Design the casing of an oil-filled underwater thruster motor, 120 a year, for sea water at 300 m; the oil is kept 0.3 bar above the sea. Along the axis from the nose end, in mm, it carries a 28 × 8 ball bearing at 39 to 47 and a bonded stator, 52 in diameter, at 56 to 106, whose rotor runs with an air gap of 0.5; the second bearing starts at 115, in the tip of a tail cap whose 20 long spigot screws in with M54 × 1.5 and seals in a 56 bore. The nose cap, also with a 20 long spigot and a 56 seal, brings three motor wires and must go in without turning, held by three M3 screws from the side; outside, a 64 bore clamp grips the casing and locates it by an M4 set screw, at 45 on one side or at 80 on the opposite one. The screws also bond clamp and casing to a zinc anode on the nose cap.

The oil balances the sea, so the wall has to give stiffness and room for threads, not resist 30 bar. I turn the can from 6061, 64 mm outside and 135 mm long, and anodise it black.

The air gap is what matters. The bearing's seat and the stator's seat both open toward the tail, so they are bored in one set-up and share one axis. A 13 mm thick inner wall holds the bearing, with 5 mm behind it, and a 1.5 mm ledge stops the stator at 56 mm. A 7 mm hole through that wall, 19.5 mm off the axis, passes the wires.

The tail end has its seal bore ahead of the thread, so the thread stays in oil. At the nose the first 10 mm are bored to 57 mm. The O-ring thus passes the screw holes without touching them, and a cone then leads it into the 56 mm seat.

Two dimples, 2.5 mm deep, take the set screw at either clamp position, so one can serves both mountings.

Anodised all over, the can has no sure contact with the zinc anode, for the film insulates. Before assembly, the three countersinks and the floor of the dimple in use must be scraped to bare metal.

CAD program (build123d, mm):

```python
"""Thruster can."""

from build123d import *

SIDES = (-1, 1)
CLEAR = {3: 3.4, 4: 4.5, 5: 5.5, 6: 6.6, 8: 9, 10: 11}  # ISO 273 clearance holes
LEAD = 0.5
SLIP = 0.05
CAP_SPIGOT = 20
CAP_LAND = 8
CAP_RELIEF = 3
CAP_STEP = 2
CAP_SCREW_AT = 5
CAP_SCREW_SINK = 0.2
CAP_SCREW_LAND = 10
PUSH_STEP = 1
CAN_D = 64
CAN_L = 135
CAN_SEAL = 56
CAN_WALL_AT = (34, 47)
CAN_WIRE_WAY = (19.5, 7)
STATOR_D = 52
STATOR_AT = 56
BEARING_D = 28
BEARING_W = 8
BEARING_SHOULDER = 23
DIMPLE = (4.1, 2.5)
SURGE_CLAMP_AT = 80
HEAVE_CLAMP_AT = 45
BEARING_SEAT = BEARING_D / 2
CAP_SCREW_HEAD = 2.24 * 3 + 2 * CAP_SCREW_SINK  # ISO 10642
PORT = (1, 0, 0)
HANGING = (Align.CENTER, Align.CENTER, Align.MAX)


def place(point, z, x=None):
    """A place at point with its z axis, and its x axis if that matters, along the given ways."""
    return Location(Plane(point, x_dir=x, z_dir=z))


def cap_screws(diameter):
    """Three places round a pushed-in cap, on that diameter."""
    return [Rot(0, 0, angle) * place((diameter / 2, 0, CAP_SCREW_AT), PORT) for angle in (60, 180, 300)]


CAN_BEARINGS = (CAN_WALL_AT[1] - BEARING_W, CAN_L - CAP_SPIGOT)
DIMPLES = [place((s * CAN_D / 2, 0, z), (s, 0, 0)) for s, z in zip(SIDES, (HEAVE_CLAMP_AT, SURGE_CLAMP_AT))]


def outline(corners, plane=Plane.XY):
    """A closed sketch through corners (u, v) or (u, v, radius)."""
    with BuildSketch() as sketch:
        with BuildLine():
            Polyline([c[:2] for c in corners], close=True)
        make_face()
        for u, v, radius in (c for c in corners if len(c) > 2):
            fillet(sketch.vertices().sort_by_distance((u, v, 0))[0], radius)
    face = sketch.face()
    return plane * (face if face.normal_at().Z > 0 else -face)


def half_section(corners):
    """The sketch of a turned piece through corners (r, z) or (r, z, chamfer)."""
    points = []
    for before, corner, after in zip(corners[-1:] + corners, corners, corners[1:] + corners[:1]):
        here = Vector(corner[:2])
        points += [here + (Vector(n[:2]) - here).normalized() * corner[2] for n in (before, after)] if len(corner) > 2 else [here]
    return outline([(p.X, p.Y) for p in points], Plane.XZ)


def mouth(seal_d, bore_d, z, way):
    """Corners of the bore that takes the tail cap's screwed spigot, from its rim inward: seal bore, thread and relief."""
    crest, end = (seal_d - CAP_STEP) / 2, z + way * (CAP_SPIGOT + 1)
    return [(seal_d / 2, z, 0.8), (seal_d / 2, z + way * (CAP_LAND + 1)), (crest, z + way * (CAP_LAND + 1)), (crest, end),
            (crest + 0.2, end), (crest + 0.2, end + way * CAP_RELIEF), (bore_d / 2, end + way * CAP_RELIEF)]


def push_mouth(seal_d, bore_d, z, way):
    """Corners of the bore that takes the nose cap's pushed-in spigot. The O-ring passes the screw holes free, and a cone leads it into its seat."""
    outer, end = (seal_d + PUSH_STEP) / 2, z + way * (CAP_SPIGOT + 1)
    return [(outer, z, LEAD), (outer, z + way * CAP_SCREW_LAND), (seal_d / 2, z + way * (CAP_SCREW_LAND + 2)), (seal_d / 2, end), (bore_d / 2, end)]


def holes(places, d, depth):
    """Cuts a hole down each place's z axis into the piece being built."""
    with Locations(*places):
        Cylinder(d / 2, depth, align=HANGING, mode=Mode.SUBTRACT)


def lead_in(places, d, size=LEAD):
    """Chamfers the mouths of holes."""
    with Locations(*places):
        Cone(d / 2, d / 2 + size, size, align=HANGING, mode=Mode.SUBTRACT)


def cap_screw_holes(places):
    """Countersunk holes for a pushed-in cap's M3 screws."""
    holes(places, CLEAR[3], CAP_SCREW_AT)
    lead_in(places, CLEAR[3], (CAP_SCREW_HEAD - CLEAR[3]) / 2)


(wall_from, wall_to), stator = CAN_WALL_AT, (STATOR_D + SLIP) / 2
seat = [(stator, STATOR_AT), (stator - 1.5, STATOR_AT), (stator - 1.5, wall_to), (BEARING_SEAT, wall_to, LEAD), (BEARING_SEAT, CAN_BEARINGS[0]),
        (BEARING_SHOULDER / 2, CAN_BEARINGS[0]), (BEARING_SHOULDER / 2, wall_from), (stator, wall_from)]
with BuildPart() as can:
    revolve(half_section([(CAN_D / 2, 0, LEAD), (CAN_D / 2, CAN_L, LEAD), *mouth(CAN_SEAL, 2 * stator, CAN_L, -1), *seat,
                          *reversed(push_mouth(CAN_SEAL, 2 * stator, 0, 1))]), Axis.Z)
    cap_screw_holes(cap_screws(CAN_D))
    holes([Pos(CAN_WIRE_WAY[0], 0, wall_to)], CAN_WIRE_WAY[1], wall_to - wall_from)
    holes(DIMPLES, *DIMPLE)

result = can.part
```
